Each gripper on our teaching arm has two of these, so 800 a year. The part reaches from a plastic jaw to the workpiece and carries a rubber pad.

Take the rear screw pilot in the jaw as zero. A second pilot is 12 mm ahead; both suit 2.2 mm tapping screws. The jaw's flat seat is 7.5 mm wide and runs from 3.5 mm behind zero to 16 mm ahead. The pad is 13 × 10 mm and 1 mm thick, glued to the face that lies on the jaw, with its front end 32.5 mm ahead of zero.

The pad presses with 2.3 N. If the arm is driven down onto the table, the tip sees about 4 N. Pupils also pry at it by hand.

Nothing here asks for more than a flat strip, so it is laser cut from 3 mm aluminium 5052 and powder coated.

Driven onto the table, the tip bends it about the jaw's front edge: 4 × 16.5 = 66 N·mm, or 4 MPa in a section 10 × 3 mm. Sheet of 1.5 mm would carry that too, at 18 MPa. It would take a lasting bend at about 43 N, though, which a pupil can manage. At 3 mm that takes about 170 N. Pried away from the jaw, the strip bends at the front screw instead, 20.5 mm from the tip, where the hole leaves 7.6 mm of its width. There 1.5 mm would give way at about 26 N, and 3 mm does at about 105 N, which is still four times as much.

The strip is 36 mm long and 10 wide. It ends level with the pad in front and with the jaw's seat behind, so there is no ledge to catch. Corners are rounded to 2 mm for hands. Two 2.4 mm holes clear the screws. The part is symmetrical about its length, so the same piece fits either jaw.

The model, in FreeCAD:

```python
"""Finger. It points to -x, and its rear hole, at the brief's zero, is at x = -0.5. The face at z = 0 lies on the jaw and takes the pad."""

import FreeCAD as App
import Part
from FreeCAD import Vector

CORNER = 2
FINGER_WIDTH = 10
FINGER_THICK = 3
FINGER_TIP = -33
FINGER_HEEL = 3
FINGER_SCREWS = (-12.5, -0.5)
FINGER_HOLE = 2.4

blade = Part.makeBox(FINGER_HEEL - FINGER_TIP, FINGER_WIDTH, FINGER_THICK, Vector(FINGER_TIP, -FINGER_WIDTH / 2, 0))
upright = [e for e in blade.Edges if e.BoundBox.ZLength > FINGER_THICK / 2]
finger = blade.makeFillet(CORNER, upright)
for x in FINGER_SCREWS:
    finger = finger.cut(Part.makeCylinder(FINGER_HOLE / 2, FINGER_THICK, Vector(x, 0, 0)))

result = finger
Part.show(result)
```
